A truck's upright traction motor turns with the steering. It stands on the inner ring of a slewing bearing, and the gearbox hangs below the same ring. The part between bearing and motor is wanted. z = 0 is the bearing's top face.

- Inner ring: bore 115 mm, outside 178 mm. The outer ring starts right beside it, stands still and must not be touched.
- Twelve M8 cap screws on a 139 mm circle, the first at 15°, come from above through this part and the ring into the gearbox.
- Motor: 90 mm pilot, 5 mm long; flange 200 mm across and 12 mm thick; four M8 × 30 screws on a 182 mm circle at 45°.
- Its shaft projects 55 mm into a socket whose mouth is at z = 0. The socket is 35 mm deep and at least 28 mm of it must be used.
- Motor and brake weigh 24 kg; the brake's torque is 16 N m.
- 300 a year.

Both pilots must share one axis, or the motor's shaft runs out of line in the gearbox. So I turn the 90 mm bore and the 115 mm spigot in one chucking, from 6061-T6 aluminium. The torque is small, and aluminium keeps the weight on the steering down.

The part seats only out to 160 mm diameter. Beyond that its underside is relieved by 3 mm, so the 200 mm flange passes over the fixed outer ring without touching.

The motor's flange covers the twelve gearbox screws, so their 8 mm heads sink into counterbores 9 mm deep.

The height is 22 mm. That puts 33 mm of shaft into the socket, 2 mm short of its bottom. It also leaves 19 mm of metal at the motor's screws, which reach 18 mm into it: good length for threads in aluminium, and the tips can't reach the outer ring.

The part in build123d (millimetres):

```python
"""Motor adapter."""

import math
from build123d import *

SLEW = (115, 240, 28)  # bore, outside, width
SLEW_INNER_PCD = 139
SLEW_HOLES = 12
SLEW_HUB = 160
ADAPTER_H = 22
ADAPTER_D = 200
MOTOR_PILOT = 90
MOTOR_PCD = 182
CLEAR = {3: 3.4, 4: 4.5, 5: 5.5, 6: 6.6, 8: 9, 10: 11, 12: 13.5, 16: 17.5}
FORE = (1, 0, 0)
LEFT = (0, 1, 0)
UP = (0, 0, 1)
CUT = Mode.SUBTRACT


def polar(r, degrees):
    return r * math.cos(math.radians(degrees)), r * math.sin(math.radians(degrees))


def ring_of(pcd, count, start=0):
    return [polar(pcd / 2, start + 360 * k / count) for k in range(count)]


def across(axis, at):
    """The plane square to an axis. Its sketch reads (y, z) for X, (x, z) for Y and (x, y) for Z."""
    return {"X": Plane.YZ.offset(at), "Y": Plane.XZ.offset(-at), "Z": Plane.XY.offset(at)}[axis]


def corner_arcs(points):
    """The way round corners (u, v) or (u, v, radius): one point for a sharp corner, three for a round one."""
    way = []
    for before, corner, after in zip([points[-1], *points], points, [*points[1:], points[0]]):
        p, r = Vector(*corner[:2]), corner[2] if len(corner) > 2 else 0
        if not r:
            way.append([p])
            continue
        a, b = (Vector(*before[:2]) - p).normalized(), (Vector(*after[:2]) - p).normalized()
        half = math.acos(a.dot(b)) / 2
        way.append([p + a * (r / math.tan(half)), p + (a + b).normalized() * (r / math.sin(half) - r), p + b * (r / math.tan(half))])
    return way


def outline(points, plane=Plane.XY):
    way = corner_arcs(points)
    with BuildSketch(plane) as sketch:
        with BuildLine():
            for here, ahead in zip(way, [*way[1:], way[0]]):
                if len(here) == 3:
                    ThreePointArc(*here)
                if (here[-1] - ahead[0]).length > 1e-6:
                    Line(here[-1], ahead[0])
        make_face()
    return sketch.sketch


def rods(axis, a, b, d, spots=((0, 0),), mode=Mode.ADD):
    with BuildSketch(across(axis, min(a, b))) as sketch:
        with Locations(*spots):
            Circle(d / 2)
    extrude(sketch.sketch, abs(b - a), dir={"X": FORE, "Y": LEFT, "Z": UP}[axis], mode=mode)


def holes(axis, a, b, d, spots=((0, 0),)):
    rods(axis, a, b, d, spots, CUT)


def turned(points, mode=Mode.ADD, at=Plane.XY):
    """A profile (r, z) revolved about the z axis of a plane."""
    section = Plane(at.origin, at.x_dir, -at.y_dir)
    revolve(outline(points, section), Axis(at.origin, at.z_dir), mode=mode)


r, spigot, bore = ADAPTER_D / 2, SLEW[0] / 2 - 0.02, MOTOR_PILOT / 2
bolts = ring_of(SLEW_INNER_PCD, SLEW_HOLES, 15)
with BuildPart() as adapter:
    turned([(bore, -6), (spigot - 1, -6), (spigot, -5), (spigot, 0), (SLEW_HUB / 2, 0), (SLEW_HUB / 2, 3), (r - 1, 3), (r, 4), (r, ADAPTER_H - 1),
            (r - 1, ADAPTER_H), (bore + 0.8, ADAPTER_H), (bore, ADAPTER_H - 0.8)])
    holes("Z", 0, ADAPTER_H, CLEAR[8], bolts)
    holes("Z", ADAPTER_H - 9, ADAPTER_H, 15, bolts)
    holes("Z", 0, ADAPTER_H, 8, ring_of(MOTOR_PCD, 4, 45))

result = adapter.part
```
